3,000 a year of the pinion that drives a servo's output wheel. Measure in mm down from the upper bush's flange face.

It runs in two flanged bronze bushes, bore 2.0 H7, chamfered 0.15 at the flange, with flange faces at 0 and 7.7. Behind each face the hole is 3.0 deep. A separate wheel, 1.9 thick, sits on the pinion from 0.2 to 2.1 and brings in 0.77 N m at stall. The output wheel has 38 teeth of module 0.4, shift −0.45, on an axis 9.8 away, and spans 2.3 to 6.2. On the opposite side another wheel, Ø12.27 on an axis 7.8 away, passes between 6.4 and 7.5 and must not be touched.

At stall, 8 s at most, the output teeth take 322 N and the upper bush 240 N. Otherwise it turns at up to 380 rpm in grease. Play shows directly at the servo's arm, so keep it small.

Tooth load and play set the design: one solid piece of 16MnCr5, turned, hobbed, case-hardened, then ground on its journals.

Centres of 9.8 mm at module 0.4 leave 11 teeth. A shift of +0.45 avoids undercut, and tips turned to Ø5.5 keep a land of about 0.16 mm.

The journals are drawn at Ø1.985, which is 0.015 mm of play in a bore of 2.0. They are ground to f6, 1.988 to 1.994, so play in the H7 bushes is 0.006 to 0.022 mm. At 240 N, acting about 1.15 mm from the shoulder, bending is 276 N mm / 0.77 mm³ = 360 MPa. The shoulders are 7.6 mm apart, which leaves 0.1 mm of float.

For the separate wheel, the same teeth are turned down to Ø4.7 over 2.0 mm. The hob runs straight through, and the low teeth key the wheel without another feature.

Below the full teeth, a Ø2.9 neck 1.5 mm long passes the neighbouring wheel with 0.2 mm of clearance. Full teeth there would run into it.

The part in FreeCAD (millimetres):

```python
"""Third pinion, drawn upside down: z = 0 is its upper shoulder and z runs downward.
With the pinion resting on the lower bush, that shoulder lies 0.1 below the upper bush's flange face.
DECK, CEILING and the names that end in _Z are heights in the case, counted upward."""

import math
import FreeCAD as App
import Part
from FreeCAD import Vector

DECK = 17.7
CEILING = 26
RECESS = 1


class Gear:
    def __init__(self, module, teeth, shift, tip, thinning):
        self.module, self.teeth, self.shift, self.tip, self.thinning = module, teeth, shift, tip, thinning


PRESSURE_ANGLE = 20
NICKEL = 0.005  # on the output gear, teeth included


def mesh(module, pinion, wheel, shift, topped, backlash, coat=0):
    """A pinion and its wheel; topped: how much of the pinion's diameter is turned off, to leave a land of 0.4 modules.
    The wheel's teeth are cut thinner by the coat on both flanks, so the backlash is that of the finished pair."""
    coat_room = 2 * coat / math.cos(math.radians(PRESSURE_ANGLE))
    return (Gear(module, pinion, shift, module * (pinion + 2 + 2 * shift) - topped, backlash / 2),
            Gear(module, wheel, -shift, module * (wheel + 2 - 2 * shift), backlash / 2 + coat_room))


THIRD_PINION, OUTPUT_WHEEL = mesh(0.4, 11, 38, 0.45, topped=0.06, backlash=0.016, coat=NICKEL)
FIRST_FACE = 1
SECOND_FACE = 1.1
OUTPUT_FACE = 3.9
WHEEL_GAP, END_PLAY = 0.2, 0.1  # between wheels that overlap; float of each shaft
BREAK = 0.15
BUSH_BORE = 2
BUSH_FLANGE = 0.3
SHOULDER_Z = CEILING - BUSH_FLANGE - END_PLAY  # where the upper journals begin
FIRST_Z = DECK - RECESS + BUSH_FLANGE
SECOND_Z = FIRST_Z + FIRST_FACE + WHEEL_GAP
OUTPUT_Z = SECOND_Z + SECOND_FACE + WHEEL_GAP
THIRD_Z = OUTPUT_Z + OUTPUT_FACE + WHEEL_GAP


class Stub:
    """A pinion's turned-down teeth, and the hole that its wheel is broached from."""
    def __init__(self, d, pilot, length):
        self.d, self.pilot, self.length = d, pilot, length


class Arbor:
    """near: the journal at the stub; neck: between teeth and far journal."""
    def __init__(self, gear, length, stub, near, neck, play):
        self.gear, self.length, self.stub = gear, length, stub
        self.near, self.neck, self.play = near, neck, play


JOURNAL_L, NECK_D, BLEND = 2.2, 2.9, 0.1
THIRD_ARBOR = Arbor(THIRD_PINION, SHOULDER_Z - OUTPUT_Z, Stub(4.7, 4.1, SHOULDER_Z - THIRD_Z), JOURNAL_L,
                    OUTPUT_Z - DECK - BUSH_FLANGE, play=0.015)  # about the mean play of H7/f6, which runs from 0.006 to 0.022; an f6 journal is ground to 1.988 to 1.994


def polar(radius, angle):
    return Vector(radius * math.cos(angle), radius * math.sin(angle), 0)


def teeth(gear, tip=None):
    """Involute spur teeth with round roots, the first on +x."""
    m, z, alpha = gear.module, gear.teeth, math.radians(PRESSURE_ANGLE)
    pitch, outer = m * z / 2, (tip or gear.tip) / 2
    base, root = pitch * math.cos(alpha), pitch - m * (1.25 - gear.shift)
    foot = max(base, root + 0.4 * m)
    thickness = m * (math.pi / 2 + 2 * gear.shift * math.tan(alpha)) - gear.thinning

    def half(radius):
        pressure = math.acos(min(1, base / radius))
        return thickness / (2 * pitch) + math.tan(alpha) - alpha - math.tan(pressure) + pressure

    step = 2 * math.pi / z
    middle = (foot + outer) / 2
    edges = []
    for k in range(z):
        rising = [polar(r, k * step - half(r)) for r in (foot, middle, outer)]
        land = [polar(outer, k * step + side * half(outer)) for side in (-1, 0, 1)]
        falling = [polar(r, k * step + half(r)) for r in (outer, middle, foot)]
        gap = [polar(foot, k * step + half(foot)), polar(root, (k + 0.5) * step), polar(foot, (k + 1) * step - half(foot))]
        edges += [Part.Arc(*points).toShape() for points in (rising, land, falling, gap)]
    return Part.Face(Part.Wire(edges))


def turned(*points):
    """Half the section of a round piece, from (radius, height) points.
    It lies on -x, in a tooth gap, so that the seam of the round piece crosses no tooth."""
    corners = [Vector(-r, 0, z) for r, z in points]
    return Part.Face(Part.makePolygon(corners + corners[:1]))


def near_end(arbor):
    """(radius, height) along an arbor's first journal and its stub, which begins at z = 0."""
    r, stub = (BUSH_BORE - arbor.play) / 2, arbor.stub.d / 2
    return [(r - BREAK, -arbor.near), (r, BREAK - arbor.near), (r, -BLEND), (r + BLEND, 0),
            (stub - BREAK, 0), (stub, BREAK), (stub, arbor.stub.length)]


def far_end(arbor):
    """(radius, height) along an arbor's other journal, from its shoulder on."""
    r, z = (BUSH_BORE - arbor.play) / 2, arbor.length + arbor.neck
    return [((NECK_D if arbor.neck else arbor.gear.tip) / 2, z), (r + BLEND, z), (r, z + BLEND),
            (r, z + JOURNAL_L - BREAK), (r - BREAK, z + JOURNAL_L)]


arbor = THIRD_ARBOR

tip, end = arbor.gear.tip / 2, arbor.length + arbor.neck + JOURNAL_L
neck = [(tip, arbor.length), (NECK_D / 2, arbor.length)] if arbor.neck else []
section = turned((0, -arbor.near), *near_end(arbor), (tip, arbor.stub.length), *neck, *far_end(arbor), (0, end))
blank = section.revolve(Vector(0, 0, 0), Vector(0, 0, 1), 360)

# the toothed bar runs past both ends of the blank
outline = teeth(arbor.gear, arbor.gear.tip + 0.02).translated(Vector(0, 0, -end))
toothed = outline.extrude(Vector(0, 0, 3 * end))

result = blank.common(toothed)
Part.show(result)
```
